This is the foot of a robot arm, whose first joint turns on it. Datum: centre of the table face, z up, angles from +x.

- Table: four M8 on a 138 mm circle from 0°; 6 mm dowels on it at 45° and 225°.
- Joint, from above: an 88 mm rim, 70 mm inside, bears down at z = 35. Eight M4 from below on 79 mm, from 22.5°; 3 mm pin at (0, 39.5), 2.5 mm proud. Its 103 mm flange and screw heads turn above z = 87.
- Turning column: 111 mm across, from z = 99. Its lip seal runs on this part's flat top rim, z = 98, at 108 mm diameter.
- Cable socket: M20 × 1.5, 10 mm stub, 25 mm flange, radial at 120°, z = 21.5, seated 69.5 mm out.
- Lid below: 121 mm, four M3 on 111 mm from 22.5°, 4 mm deep with seal and heads.
- Under the joint's seat: M4 earth screw at (−39.5, 0), M3 clip at (27.2, 27.2).
- Loads: 200 N m tilting, 200 N m twisting.
- IP54; 400 a year.

The load is modest for the bolts: 200 N m over 138 mm is 1.4 kN. The shape is hollow and flared, and 400 a year suits a sand casting in A356, milled at its seats and painted. The face under the earth screw's lugs is masked and stays bare.

A floor across the inside carries the joint. It is machined to 6 mm under the rim, from z = 35 to 29, which leaves room below for leads, earth screw and clip. The wall above flares from 111 mm at the column to a 153 mm foot. At the top it is 3 mm thick, because the 103 mm flange turns in a 105 mm bore.

Four pockets, open to the outside, let the M8 heads down to z = 27.5, with 1.3 mm beside a 13 mm head. Solid bosses behind the pockets keep the inside closed.

The socket gets a flat 28 mm seat and an 8 mm wall. The thread runs on to 13 mm so that the 10 mm stub can't bottom. The lid sits in a 4.5 mm recess, clear of the table.

CAD program (CadQuery, mm):

```python
"""Base."""

import math
import cadquery as cq

SEAM_GAP, BASE_H = 1, 98
STOCK = 2
EDGE_BREAK = 0.3
FOOT_D, FOOT_H = 153, 27
BASE_FLARE = ((75.8, FOOT_H), (67, 42), (59.5, 68), (55.5, BASE_H))
BASE_PCD, BASE_BOSS_D, BASE_FLOOR, BASE_LIP = 138, 31, 6, 11
POCKET_EDGE, POCKET_R = ((86, 15.5), (48.5, 0), (86, -15.5)), 6.2  # the pockets' roots are as round as the cutter
PLATE_D = 121
PLATE_PCD = 111
PLATE_SINK = 4.5
SOCKET_ANGLE, SOCKET_R, SOCKET_Z, SOCKET_M, SOCKET_STUB, SOCKET_SPOT_D = 120, 69.5, 21.5, 20, 10, 28
PILOT = 2
DOWEL_D = 3
SENSOR_RELIEF = 0.5
RUNNING_GAP = 2
PITCH = {20: 1.5}
CLEARANCE = {4: 4.5, 8: 9}

# The J25 joint: z = 0 is the mounting face, and its stack hangs down from the seam
FLANGE_T, FLANGE_D, MOUNT_M, LINK_M = 8, 103, 4, 4
SPLINE_W, CUP_L, ROLLER_W = 10, 22, 14
SENSOR_D, SENSOR_T, RIM_BORE = 88, 10, 70
RIM_PCD = (SENSOR_D + RIM_BORE) / 2
SENSOR_Z = FLANGE_T - PILOT + SPLINE_W + CUP_L + ROLLER_W + 1
FACE_Z = SENSOR_Z + SENSOR_T + 2 * SENSOR_RELIEF

seam = BASE_H + SEAM_GAP
seat = seam - FACE_Z
under, mouth = seat - BASE_FLOOR - STOCK, FLANGE_D / 2 - 1

angle = math.radians(SOCKET_ANGLE)
SOCKET = cq.Plane(
    origin=(SOCKET_R * math.cos(angle), SOCKET_R * math.sin(angle), SOCKET_Z),
    xDir=(0, 0, -1),
    normal=(math.cos(angle), math.sin(angle), 0),
)


def level(z):
    """A horizontal workplane at height z."""
    return cq.Workplane("XY", origin=(0, 0, z))


def base_form():
    return (
        cq.Workplane("XZ")
        .lineTo(FOOT_D / 2, 0)
        .lineTo(*BASE_FLARE[0])
        .spline(BASE_FLARE[1:], includeCurrent=True)
        .lineTo(0, BASE_H)
        .close()
        .revolve(360, (0, 0, 0), (0, 1, 0))
    )


def base_core():
    points = [
        (0, -22), (51, -22), (51, BASE_LIP), (70, BASE_LIP), (70, 25), (65, under + 4), (51, under + 4), (47, under),
        (RIM_BORE / 2, under), (RIM_BORE / 2, seat + 3), (62.5, seat + 3), (57, 56), (54, 72), (mouth, 84),
        (mouth, BASE_H + 22), (0, BASE_H + 22),
    ]
    half = (
        cq.Sketch()
        .polygon([*points, points[0]])
        .vertices(cq.selectors.BoxSelector((55, -50, -1), (75, 150, 1)))
        .fillet(3)
    )
    bosses = level(0).polarArray(BASE_PCD / 2, 0, 360, 4).circle(BASE_BOSS_D / 2).extrude(BASE_H)  # bolt bosses
    pad = cq.Workplane(SOCKET).box(28, 34, 16)  # pad behind the socket
    return cq.Workplane("XZ").placeSketch(half).revolve(360, (0, 0, 0), (0, 1, 0)).cut(bosses).cut(pad)


base = base_form().faces("|Z").edges().chamfer(EDGE_BREAK)
base = base.cut(base_core())

# for four M8 bolts
pocket_edge = cq.Sketch().polygon([*POCKET_EDGE, POCKET_EDGE[0]]).vertices("<X").fillet(POCKET_R)
pocket = level(FOOT_H + 0.5).placeSketch(pocket_edge).extrude(BASE_H)
for k in range(4):
    base = base.cut(pocket.rotate((0, 0, 0), (0, 0, 1), 90 * k))

# Machined seats
base = (
    base
    .copyWorkplane(level(seam)).circle(FLANGE_D / 2 + 1).cutBlind(-(FLANGE_T + MOUNT_M + RUNNING_GAP))
    .copyWorkplane(level(seat)).circle(SENSOR_D / 2).cutBlind(4)
    .copyWorkplane(level(seat - BASE_FLOOR)).circle(SENSOR_D / 2 + 1).cutBlind(-3)
    .copyWorkplane(level(0)).circle((PLATE_D + 1) / 2).cutBlind(PLATE_SINK)
    .copyWorkplane(cq.Workplane(SOCKET)).circle(SOCKET_SPOT_D / 2).cutBlind(8)
)

# Holes for the joint's rim: eight screws and a pin
base = (
    base
    .copyWorkplane(level(seat)).polarArray(RIM_PCD / 2, 22.5, 360, 8).circle(CLEARANCE[LINK_M] / 2).cutBlind(-(BASE_FLOOR + 0.6))
    .copyWorkplane(level(seat)).pushPoints([(0, RIM_PCD / 2)]).circle((DOWEL_D + 0.05) / 2).cutBlind(-3.5)
)

# M4 earth screw and M3 clip screw
base = (
    base
    .copyWorkplane(level(seat)).pushPoints([(-RIM_PCD / 2, 0)]).circle(4 / 2).cutBlind(-(BASE_FLOOR + 0.6))
    .copyWorkplane(level(seat)).polarArray(38.5, 45, 360, 1).circle(3 / 2).cutBlind(-(BASE_FLOOR + 0.6))
)

# M3 plate screws, M8 foot bolts and foot dowels
base = (
    base
    .copyWorkplane(level(PLATE_SINK)).polarArray(PLATE_PCD / 2, 22.5, 360, 4).circle(3 / 2).cutBlind(BASE_LIP - PLATE_SINK + 0.6)
    .copyWorkplane(level(FOOT_H + 0.5)).polarArray(BASE_PCD / 2, 0, 360, 4).circle(CLEARANCE[8] / 2).cutBlind(-(FOOT_H + 1.1))
    .copyWorkplane(level(0)).polarArray(BASE_PCD / 2, 45, 360, 2).circle(6 / 2).cutBlind(7)
)

# behind the wall the thread runs on along the floor, past the socket's stub
base = (
    base
    .copyWorkplane(cq.Workplane(SOCKET))
    .circle(SOCKET_M / 2)
    .cutBlind(-(SOCKET_STUB + 2 * PITCH[SOCKET_M]))
)

result = base
```
